This part joins a press cylinder to the moving platen below it. The datum is the platen's upper face, on the cylinder's axis.

The platen is aluminium, 30 mm thick, with an M20 x 1.5 thread right through. A tool plate slides across its underside, so nothing may stand out there. Above, a floating joint has its lower face 100 mm over the datum, with an M20 x 1.5 stud 23 mm long pointing down.

The cylinder pushes with 4.7 kN and pulls with 4.4 kN, many times an hour. The floating joint takes up misalignment, so there is no side load to speak of. It works indoors, in dry air. It must come out with hand tools. One per machine, 40 a year.

The load is axial and reverses each cycle, so I want one solid piece with a broad shoulder: C45 bar, turned, threaded and nickel-plated.

The body is 40 mm in diameter and 100 mm long. The shoulder round the M20 stud spreads the 4.7 kN over about 880 mm² of aluminium, 5 MPa. The lower stud is 29 mm long, so it ends 1 mm short of the platen's underside and the tool plate slides past freely. A 3 mm relief at its root lets the shoulder seat fully. At that neck, 17.4 mm across, the 4.4 kN pull makes 19 MPa.

The upper end is tapped 26 mm deep for the joint's 23 mm stud, with 10 mm of wall around it. A 5.5 mm cross hole near the platen takes a tommy bar for spinning the ram in and out, but it is too small for tightening. A 5 mm steel bar bends at about 5 N·m on each side (12.3 mm³ x 400 MPa), and 10 N·m on an M20 thread clamps with only 10 / (0.2 x 0.02) = 2,500 N. The 4.4 kN pull would lift the shoulder each cycle, and the ram could work loose above the platen.

So the body has two flats 36 mm apart for a spanner, from 40 to 60 mm above the platen, clear of the tapped hole. Tightened to 40 N·m, the shoulder is clamped with 10 kN, over twice the pull; that adds 11 MPa on the aluminium and 42 MPa in the neck, which both bear easily. Both threads also take medium-strength threadlocker, which a spanner can still break loose.

CAD program (OpenSCAD, mm):

```openscad
/* Ram. The origin is at the middle of the upper, tapped end; +Z points down, and the platen's upper face is at Z = 100. */

$fn = 96;

PLATE = 30;
RAM = 100;
SOCKET = 26;
EDGE = 0.5;
LEAD_IN = 1.3;
RELIEF = 3;
PITCH = 1.5;
TAP_DRILL = 18.5;
FLATS = 36;
FLATS_Z = [40, 60];

// diameter, length, tapped socket, head stud
d = 40;
length = RAM;
socket = 20;
size = 20;
reach = PLATE - 1;

eps = 0.01;

module body() {
    rotate_extrude()
        polygon([
            [0, 0],
            [d / 2 - EDGE, 0],
            [d / 2, EDGE],
            [d / 2, length - EDGE],
            [d / 2 - EDGE, length],
            [size / 2 - LEAD_IN, length],
            [size / 2 - LEAD_IN, length + RELIEF],
            [size / 2, length + RELIEF],
            [size / 2, length + reach - LEAD_IN],
            [size / 2 - LEAD_IN, length + reach],
            [0, length + reach]
        ]);
}

difference() {
    body();

    // Tapped over the span, and drilled three pitches deeper.
    translate([0, 0, -eps]) {
        cylinder(d = socket, h = SOCKET + eps);
        cylinder(d = TAP_DRILL, h = SOCKET + 3 * PITCH + eps);
    }

    // for a tommy bar
    translate([0, 0, length - 8])
        rotate([0, 90, 0])
            cylinder(d = 5.5, h = 2 * d, center = true);

    // two flats for a spanner, clear of the tapped hole
    for (y = [-d, d])
        translate([0, y, FLATS_Z[0]])
            linear_extrude(FLATS_Z[1] - FLATS_Z[0])
                square([d, 2 * d - FLATS], center = true);
}
```
